Design the removable cover for a 1U fan unit in a server cabinet; we need 1,000 a year. The unit holds three 120 mm fans that blow upward, plus 230 V wiring.

Origin: centre of the unit's height and width; y = 0 at the rail face, running inward.

- The box below is 411.6 mm wide and runs from y = −1.5 to 228.5. Its front and rear walls end at z = 20.6. Its floor is at z = −21.8, with bends of 2.4 mm outer radius along the sides.
- Tapped M4 holes in the box sides are at z = 0, y = 20, 50 and 205. The first two also hold the mounting ears.
- Fans are centred at x = 0 and ±135, y = 125.
- The space ends at z = 22.2, and the rails are 450 mm apart.
- Fingers must not reach the blades. The cover needs its own earth connection, an M4 stud near the back.

A plain U covers the top and both sides with two bends, and comes off upward once the side screws are out. I choose 1.2 mm DC01 steel, punched, folded and powder-coated, with the earth point masked.

At 414 mm wide outside, it slides over the box sides. The top rests on the front and rear walls and finishes at z = 21.8, inside the 1U space. The sides reach down to z = −19.4, where the box's lower bends begin, so they lie flat against it.

Over each fan are 22 slots of 50 × 5 mm, 66 in all. A finger cannot pass a 5 mm slot, and a row of long slots leaves fewer bars across the air than small holes would.

Three 4.5 mm holes in each side meet the box's threads, so the front four screws clamp ear, lid and box together. A 4 mm hole at x = 150, y = 205 takes the pressed-in earth stud.

The part in FreeCAD (millimetres):

```python
"""Fan lid."""

import FreeCAD as App
import Part
from FreeCAD import Vector

MEDIUM = 1.5
THIN = 1.2
CLEAR = {4: 4.5, 5: 5.5, 6: 6.6, 10: 11}
U = 44.45
PANEL_GAP = 0.8
FAN_W = 414
FAN_D = 230
FAN_SCREWS = (20, 50, 205)
FAN_PITCH = 135
FAN_Y = 125
FAN_FLOOR = (PANEL_GAP - U) / 2
FAN_FACE = -MEDIUM
LID_EARTH = (150, 205)


def spaced(count, pitch):
    return [(i - (count - 1) / 2) * pitch for i in range(count)]


def block(width, bottom, top, radius):
    """A block as deep as the lid, with its upper side edges rounded."""
    box = Part.makeBox(width, FAN_D, top - bottom, Vector(-width / 2, FAN_FACE, bottom))
    edges = [
        e for e in box.Edges
        if abs(e.CenterOfMass.z - top) < 1e-6
        and abs(abs(e.CenterOfMass.x) - width / 2) < 1e-6
    ]
    return box.makeFillet(radius, edges)


def slot(length, width, height):
    """A round-ended slot along Y, centred on the origin and rising from it."""
    r = width / 2
    s = length / 2 - r
    wire = Part.Wire([
        Part.LineSegment(Vector(r, -s, 0), Vector(r, s, 0)).toShape(),
        Part.Arc(Vector(r, s, 0), Vector(0, s + r, 0), Vector(-r, s, 0)).toShape(),
        Part.LineSegment(Vector(-r, s, 0), Vector(-r, -s, 0)).toShape(),
        Part.Arc(Vector(-r, -s, 0), Vector(0, -s - r, 0), Vector(r, -s, 0)).toShape(),
    ])
    return Part.Face(wire).extrude(Vector(0, 0, height))


GRILLE = [(x + u, FAN_Y + v) for x in spaced(3, FAN_PITCH) for u in spaced(11, 8) for v in (-28, 28)]
GRILLE_SLOT = (50, 5)

EDGE = FAN_FLOOR + 2 * THIN

lid = block(FAN_W, EDGE, -FAN_FLOOR, 2 * THIN).cut(
    block(FAN_W - 2 * THIN, EDGE, -FAN_FLOOR - THIN, THIN)
)

bottom = -FAN_FLOOR - THIN
opening = slot(*GRILLE_SLOT, 2 * THIN)
grille = [opening.translated(Vector(x, y, bottom)) for x, y in GRILLE]
earth = Part.makeCylinder(4 / 2, 2 * THIN, Vector(*LID_EARTH, bottom))
screws = [
    Part.makeCylinder(CLEAR[4] / 2, FAN_W, Vector(-FAN_W / 2, y, 0), Vector(1, 0, 0))
    for y in FAN_SCREWS
]

result = lid.cut(grille + [earth] + screws)
Part.show(result)
```
